Design the lug that holds the lower pin of a hydraulic lift cylinder. Two stand side by side in each carrier, so we need 400 a year.

Measure from the pin's axis. The hull floor, 2.5 mm steel sheet, lies 27 mm below it. The front face of a steel cross-beam, 60 mm high from the floor, stands 30 mm behind it. The cylinder's eye is 30 mm wide with a radius of 23 mm, and sits between the lugs, whose middles are 21 mm each side of it.

The pin is 25 mm in diameter and is pushed in by hand. It must not turn: a 4 mm dowel under its head sticks out 2 mm, toward the beam. Together the lugs take up to 23.5 kN, directed down and toward the beam at 53° to 58° to the floor. Expect mud and washing.

Each lug carries 11.75 kN and sits in the corner between beam and floor, so the thrust presses it into both. I cut it from 10 mm S355 plate by laser. That leaves 32 mm between the pair for the 30 mm eye.

The lug is 52 mm high where it meets the beam. With no help from the floor, the vertical part bends it there by 10,000 × 30 / 4,500 = 67 MPa. Bearing pressure on the pin is 11,750 / (25 × 10) = 47 MPa. The front upper corner is rounded by 24 mm, close to concentric with the hole, since material there would carry nothing.

The hole is 25.2 mm with a lead-in at each face. Its 0.2 mm of play lets a hand-pushed pin pass through two welded lugs, which a jig's pin holds in line. A broached keyway 4.2 mm wide takes the dowel. Both lugs have it, so there is only one piece to stock.

The part in OpenSCAD (millimetres):

```openscad
// Foot lug.

$fn = 96;

PLATE = 4;
THICK = 10;
LEAD = 0.5;  // lead-in chamfer of bores
WELD_PLAY = 0.2;  // of a pin in welded lugs, which a jig holds in line
FRAME_TOP = 212;
CROSS = 40;
FLOOR_TOP = FRAME_TOP - PLATE - CROSS;
FOOT_BEAM_X = 235;
FOOT_BEAM = 60;
FOOT = [175, 195];  // the cylinder's lower pin
FOOT_LUG_R = 25;
NIB = 4;
NIB_OUT = 2;
NIB_WAY_W = NIB + 0.2;
NIB_WAY_OUT = NIB_OUT + 0.5;
EYE_PIN = 25;

eps = 0.01;

back = FOOT_BEAM_X - FOOT_BEAM / 2 - FOOT[0];
low = FLOOR_TOP - FOOT[1];
high = FOOT_LUG_R;

// The lug's flat shape, with one rounded corner.
module shape() {
    radius = high - 1;
    hull() {
        polygon([[-high, low], [back, low], [back, high]]);
        translate([-high + radius, high - radius]) circle(radius);
    }
}

// The keyway for a pin's nib, toward +x of its hole.
module keyway(pin) {
    translate([0, -NIB_WAY_W / 2, -THICK / 2 - eps])
        cube([pin / 2 + NIB_WAY_OUT, NIB_WAY_W, THICK + 2 * eps]);
}

// A through bore about z = 0 with a lead-in at each end.
module bored(d, half) {
    r = d / 2;
    end = half + eps;
    rotate_extrude()
        polygon([
            [0, -end],
            [r + LEAD + eps, -end],
            [r, -half + LEAD],
            [r, half - LEAD],
            [r + LEAD + eps, end],
            [0, end]
        ]);
}

difference() {
    linear_extrude(THICK, center = true) shape();
    bored(EYE_PIN + WELD_PLAY, THICK / 2);
    keyway(EYE_PIN);
}
```
